This is the dark eye on the nose of a dragonfly-shaped toy quadcopter. A lamp behind it shows the pilot where the nose is.
- Fills an opening in an ABS canopy 0.9 mm thick: 13 mm wide and 19.5 mm long, from y −42 to −61.5. It is 10 mm wide at its rear end, 13 mm from y −50 to −57.5 and 6 mm at its front end, with corners rounded to 1.5 mm. The nose points to −y; y counts from the craft's centre and z from the seam between the body's two shells. The canopy slopes there, and its inner face lies 0.1 mm above a dome that falls from z 36.1 to 27.9.
- Goes in from inside, and must not push out through the opening.
- Holds a 3 mm LED, 5.2 mm long with a 3.8 mm flange, pointing up at y −50. The LED's flange seats at z 26.
- Looks dark when unlit and lets the light through when lit.
- Faces knocks from walls and floors.
- 100,000 a year.

Smoked polycarbonate looks dark unlit, passes the lamp's light and stands knocks better than acrylic. The piece is injection moulded.

A flange reaches 0.9 to 1.3 mm beyond the opening on the inside. It gives the cement its area and stops the eye from coming out forwards. The body fills the opening with 0.07 to 0.1 mm of gap all round and ends 0.2 mm below the canopy's face.

The pane is sunk by a further 0.4 mm inside a frame 0.7 to 1 mm wide. That leaves the pane about 1.5 mm thick. The frame doesn't keep scuffs off it: the eye is domed and falls about 0.6 mm from its middle line to the frame's sides, so the pane's middle still stands about 0.2 mm proud of them and meets a flat wall first.

A tube with a bore of 3.15 mm hangs from the back at y −50 and ends at z 26. The LED slides in from below until its flange meets the tube's end, and is glued. Tube and pane are one moulding, so the lamp needs no bracket.

The bore is 6.3 mm deep and runs on past the LED to z 32.3; the LED stops on its flange. A bore that only just clears the LED, 4.6 mm deep to z 30.6, would leave about 3.9 mm of solid plastic in front of the lamp, against 1.5 mm in the pane. That lump can sink on the eye's face or hold a void, and it dims the lamp. Now about 2.2 mm remains over the bore's middle. The bore's end is flat and the face slopes, so the plastic is about 1.5 mm thick at the front edge, which rules out a deeper bore, and 2.7 mm at the rear edge, where a slight sink is still possible.

The model, in CadQuery:

```python
"""Eye."""

import math
import cadquery as cq

CANOPY_WALL = 0.9
DRAFT = 0.6
PLAY = 0.1
HULL_RIM = ((0, -76), (9, -73.5), (18, -66), (26, -55), (30.5, -40), (31, -25), (29.5, -9), (27.5, 8), (27, 25), (24.5, 42), (18, 54), (9, 60), (0, 61))
BACK = (37.5, -20, 0.7, 87)
RIM_LATITUDE = 4
EYE = ((5, -42), (6.5, -50), (6.5, -57.5), (3, -61.5))
EYE_FRAME, EYE_RECESS = 1.1, 0.4
EYE_FLANGE, EYE_LAMP_Y, EYE_LAMP_Z = 1.3, -50, 26
LENS_T = 1.1
LAMP_D = 3


def sin(angle):
    return math.sin(math.radians(angle))


def cos(angle):
    return math.cos(math.radians(angle))


def tan(angle):
    return math.tan(math.radians(angle))


def both_sides(half):
    """A closed outline from its half at +x."""
    return [*half, *((-x, y) for x, y in half[::-1] if x)]


def post(d, tip, root, draft=DRAFT):
    """A round along z, d across at its tip, that widens by the draft toward its root."""
    length = abs(root - tip)
    cone = cq.Solid.makeCone(d / 2, d / 2 + length * tan(draft), length, cq.Vector(0, 0, tip), cq.Vector(0, 0, root - tip))
    return cq.Workplane(obj=cone)


def rod(d, z0, z1):
    return cq.Workplane("XY", origin=(0, 0, z0)).circle(d / 2).extrude(z1 - z0)


def loop(points, z):
    spline = cq.Edge.makeSpline([cq.Vector(x, y, z) for x, y in points], periodic=True, parameters=list(range(len(points) + 1)))
    return cq.Wire.assembleEdges([spline])


def grown(outline, grow):
    """An anticlockwise outline, moved outward."""
    points = [cq.Vector(x, y, 0) for x, y in outline]
    normals = [(b - a).normalized().cross(cq.Vector(0, 0, 1)) for a, b in zip(points[-1:] + points, points[1:] + points[:1])]
    return [((p + n * grow).x, (p + n * grow).y) for p, n in zip(points, normals)]


def dome(rim, shape, grow=0):
    """A dome on a rim at the seam, lofted through ever smaller copies of the rim. It runs a little past the seam."""
    height, top_y, fullness, last = shape
    outline, rings = grown(both_sides(rim), grow), []
    for k in range(-1, 12):
        latitude = RIM_LATITUDE + (last - RIM_LATITUDE) * k / 11
        rise = (sin(latitude) - sin(RIM_LATITUDE)) / (sin(last) - sin(RIM_LATITUDE))
        size = (cos(latitude) / cos(RIM_LATITUDE)) ** fullness
        rings.append(loop([(x * size, top_y + (y - top_y) * size) for x, y in outline], math.copysign(abs(height) + grow, height) * rise))
    return cq.Workplane(obj=cq.Solid.makeLoft(rings))


def back(grow=0):
    return dome(HULL_RIM, BACK, grow)


def eye_prism(grow=0):
    return (
        cq.Workplane("XY", origin=(0, 0, 15))
        .polyline(grown(both_sides(EYE)[::-1], grow))
        .close()
        .extrude(BACK[0])
        .edges("|Z")
        .fillet(1.5 + grow)
    )


flange = back(PLAY / 2).intersect(eye_prism(EYE_FLANGE))

# for a 3 mm LED
holder = (
    post(LAMP_D + 1.5 * PLAY + 2 * LENS_T, EYE_LAMP_Z, BACK[0])
    .translate((0, EYE_LAMP_Y, 0))
    .intersect(back(-LENS_T / 2))
)

# it lies sunk in a narrow frame
pane = eye_prism(-EYE_FRAME).cut(back(CANOPY_WALL - PLAY - EYE_RECESS))

eye = (
    back(CANOPY_WALL - PLAY)
    .intersect(eye_prism(-PLAY))
    .union(flange)
    .cut(back(-LENS_T))
    .cut(pane)
    .union(holder)
    # the bore runs on past the LED, so that no thick lump is left in front of it
    .cut(rod(LAMP_D + 1.5 * PLAY, EYE_LAMP_Z, EYE_LAMP_Z + 6.3).translate((0, EYE_LAMP_Y, 0)))
)

result = eye
```
